When a workstation case is knocked, the free ends of its graphics cards lurch forward. This arm, with a foam pad glued to it, stops one card. 4,000 a year.

In mm, from the centre line and outer face of the upright bar that carries it:
- The bar is 40 wide, its long outer edges rounded to a radius of 2.4, with two M3 threads 20 apart across it, on a line square to its length.
- The card's end lies 27.5 to 33.5 behind the bar's centre line, and the arm must adjust over that range. The pad is 3 thick.
- The card's end spans 59 to 167 inboard of the bar's face. Cover most of it.
- The side cover is 5.6 outside the bar's face; screw heads are 2.4 high.
- Load: 20 N forward, at worst all on the arm's tip.

One bend makes it: a foot on the bar and an arm 150 long beside the card's end, both 16 wide. The pad covers the card's end from 59 to 147 inboard, 88 of its 108.

The foot has one slot, 29 x 3.4, for both screws. That gives 3 of travel either way, and the slot's ends are the stops.

The slot is also the weakest section, with 12.6 of width left. A tip load of 20 N brings 20 x 149 = 2,980 N mm there. In 2 mm sheet that is about 355 MPa, right at the yield of S355. In 2.5 mm it is 227 MPa, so I use 2.5 mm S355. Much thicker won't do either: 2.5 plus a 2.4 screw head already takes 4.9 of the 5.6 under the side cover.

Laser-cut, tumbled to break the edges, and powder-coated. The inside bend radius is 3.75, one and a half thicknesses.

The model, in CadQuery:

```python
"""Card holder."""

import cadquery as cq

M3_CLEAR = 3.4
BAR_W = 40
BAR_SCREWS = 20
HOLDER_W = 16
HOLDER_ARM = 150
HOLDER_REACH = 27.5
HOLDER_PLAY = 3
HOLDER_T, HOLDER_R = 2.5, 3.75  # thick enough to hold a card's end through a knock

holder = (
    cq.Workplane("XY")
    .polyline([
        (HOLDER_ARM - HOLDER_T, HOLDER_REACH),
        (-HOLDER_T, HOLDER_REACH),
        (-HOLDER_T, -BAR_W / 2),
        (0, -BAR_W / 2),
        (0, HOLDER_REACH - HOLDER_T),
        (HOLDER_ARM - HOLDER_T, HOLDER_REACH - HOLDER_T),
    ])
    .close()
    .extrude(HOLDER_W / 2, both=True)
    .edges(cq.selectors.NearestToPointSelector((-HOLDER_T, HOLDER_REACH, 0)))
    .fillet(HOLDER_R + HOLDER_T)
    .edges(cq.selectors.NearestToPointSelector((0, HOLDER_REACH - HOLDER_T, 0)))
    .fillet(HOLDER_R)
)
slot = (
    cq.Workplane("YZ")
    .slot2D(BAR_SCREWS + 3 + 2 * HOLDER_PLAY, M3_CLEAR)
    .extrude(-HOLDER_T)
)

result = holder.cut(slot)
```
